Holds a servo motor's encoder board square over the turning magnet.
- Datum: floor of a recess in the rear shield, 35 mm across and 3 mm deep. Two M3 threads on a 29 mm circle, at 120 and 285 degrees; screw heads 5.5 mm.
- Magnet: on the axis, face 10.15 mm above the floor.
- Board: 32.4 mm across, 1.6 thick, with a sensor 1.25 mm high underneath, which works 1.5 to 2 mm from the magnet. Holes: two of 2.4 mm on a 25 mm circle at 60 and 240 degrees, for 2.2 x 6.5 tapping screws; two of 1.5 mm at 14.5 mm from the axis, at 150 and 345 degrees.
- Inside, to 2.2 mm up, lies a bearing plate with three ears that reach 13.6 mm from the axis at 90, 210 and 330 degrees, rounded at 3.6 mm.
- Warm, closed space; 20,000 a year.

The sensor's gap depends on this part's height, so I want a plastic that keeps its size warm: PBT-GF30, moulded.

It is a 1.5 mm wall round a 28 mm opening, on a foot 34.88 mm across that centres in the recess. The opening leaves about 0.4 mm round the bearing plate's ears. The height is 13.2 mm: 13.2 - 10.15 - 1.25 = 1.8 mm of gap.

The wall stands where the M3 heads must go, so two windows open it above the foot, and small ears carry the screws there. Their angles, 165 degrees apart, let it fit one way only.

Two bosses, 4.8 mm across, take the board's screws in 1.8 mm pilots, 5.5 mm deep. They are cored wider below that, which keeps them from sinking. Two 1.3 mm pegs locate the board and end flush with its top.

The foot has a flat at 16.6 mm from the axis for the gate, so its stub can't touch the recess.

The part in FreeCAD (millimetres):

```python
"""Encoder carrier."""

import math

import FreeCAD as App
import Part
from FreeCAD import Vector

LEAD_IN = 0.3
MOULD_DRAFT = 1
RECESS_D = 35  # pilot of the encoder carrier
CARRIER_PITCH = 29
CARRIER_ANGLES = (120, 285)  # not opposite, so the encoder fits one way only
CARRIER_FOOT_T = 1.5
CARRIER_R = 15.5
CARRIER_WALL = 1.5
CARRIER_H = 13.2  # leaves 1.8 between magnet and sensor
CARRIER_WINDOW = 8
CARRIER_GATE_FLAT = 16.6  # from the axis: it keeps the gate's vestige off the shield's pilot
BOARD_T = 1.6
BOARD_PITCH = 25
BOARD_SCREW_ANGLE = 60
BOARD_BOSS_R = 2.4
BOARD_PILOT_D = 1.8
BOARD_PILOT_L = 5.5
PEG_R = 14.5
PEG_HOLE = 1.5
PEG_D = PEG_HOLE - 0.2
PEG_ANGLES = (150, 345)
ORIGIN = Vector(0, 0, 0)
Z_AXIS = Vector(0, 0, 1)


def polar(radius, angle, z=0):
    return Vector(radius * math.cos(math.radians(angle)), radius * math.sin(math.radians(angle)), z)


def slope(height, angle):
    return height * math.tan(math.radians(angle))


def ring(*corners):
    """A solid of revolution about z through (radius, z) corners."""
    points = [Vector(r, 0, z) for r, z in corners]
    return Part.Face(Part.makePolygon(points + points[:1])).revolve(ORIGIN, Z_AXIS, 360)


def carrier_windows():
    """Two gaps in the wall, over the ears for the screws."""
    low, high = CARRIER_WINDOW / 2, CARRIER_WINDOW / 2 + slope(CARRIER_H, 3)
    bottom, top = CARRIER_FOOT_T, CARRIER_FOOT_T + CARRIER_H
    outline = Part.makePolygon([Vector(0, -low, bottom), Vector(0, low, bottom), Vector(0, high, top),
                                Vector(0, -high, top), Vector(0, -low, bottom)])
    window = Part.Face(outline).extrude(Vector(RECESS_D, 0, 0))
    return [window.rotated(ORIGIN, Z_AXIS, angle) for angle in CARRIER_ANGLES]


inner, foot_r, lean = CARRIER_R - CARRIER_WALL, RECESS_D / 2 - 0.06, slope(CARRIER_H, MOULD_DRAFT)
pilot = CARRIER_H - BOARD_PILOT_L

# The foot's seam falls in the gate flat, the wall's in a window
foot_inner = inner + CARRIER_WALL / 2
foot = ring((foot_inner, 0), (foot_r - LEAD_IN, 0), (foot_r, LEAD_IN), (foot_r, CARRIER_FOOT_T), (foot_inner, CARRIER_FOOT_T))
wall = ring((inner, 0), (CARRIER_R, 0), (CARRIER_R, CARRIER_FOOT_T),
            (CARRIER_R - lean, CARRIER_H), (inner - lean, CARRIER_H))
carrier = foot.fuse(wall.rotated(ORIGIN, Z_AXIS, CARRIER_ANGLES[0]))
gate_flat = Part.makeBox(10, 2 * RECESS_D, CARRIER_H, Vector(CARRIER_GATE_FLAT, -RECESS_D, -1))
carrier = carrier.cut(carrier_windows() + [gate_flat])

added, holes = [], []
for angle in CARRIER_ANGLES:
    ear = Part.makeCylinder(foot_r - LEAD_IN - CARRIER_PITCH / 2 + 0.2, CARRIER_FOOT_T)
    added.append(ear.rotated(ORIGIN, Z_AXIS, angle + 90).translated(polar(CARRIER_PITCH / 2, angle)))
    holes.append(Part.makeCylinder(3.2 / 2, CARRIER_FOOT_T + 2, polar(CARRIER_PITCH / 2, angle, -1)))

# Bosses and pegs for the board
for angle in (BOARD_SCREW_ANGLE, BOARD_SCREW_ANGLE + 180):
    boss = Part.makeCone(BOARD_BOSS_R - lean / 2, BOARD_BOSS_R, CARRIER_H)
    added.append(boss.rotated(ORIGIN, Z_AXIS, angle).translated(polar(BOARD_PITCH / 2, angle)))
    holes.append(Part.makeCone(1.3, 1.2, pilot, polar(BOARD_PITCH / 2, angle)))
    holes.append(Part.makeCone(BOARD_PILOT_D / 2 - 0.03, BOARD_PILOT_D / 2 + 0.03, CARRIER_H - pilot,
                               polar(BOARD_PITCH / 2, angle, pilot)))

peg = Part.makeCylinder(PEG_D / 2, BOARD_T)
peg = peg.makeChamfer(LEAD_IN, [e for e in peg.Edges if e.CenterOfMass.z > BOARD_T - 0.01])
for angle in PEG_ANGLES:
    added.append(peg.translated(polar(PEG_R, angle, CARRIER_H)))

carrier = carrier.multiFuse(added).removeSplitter()
carrier = carrier.cut(holes)

result = carrier
Part.show(result)
```
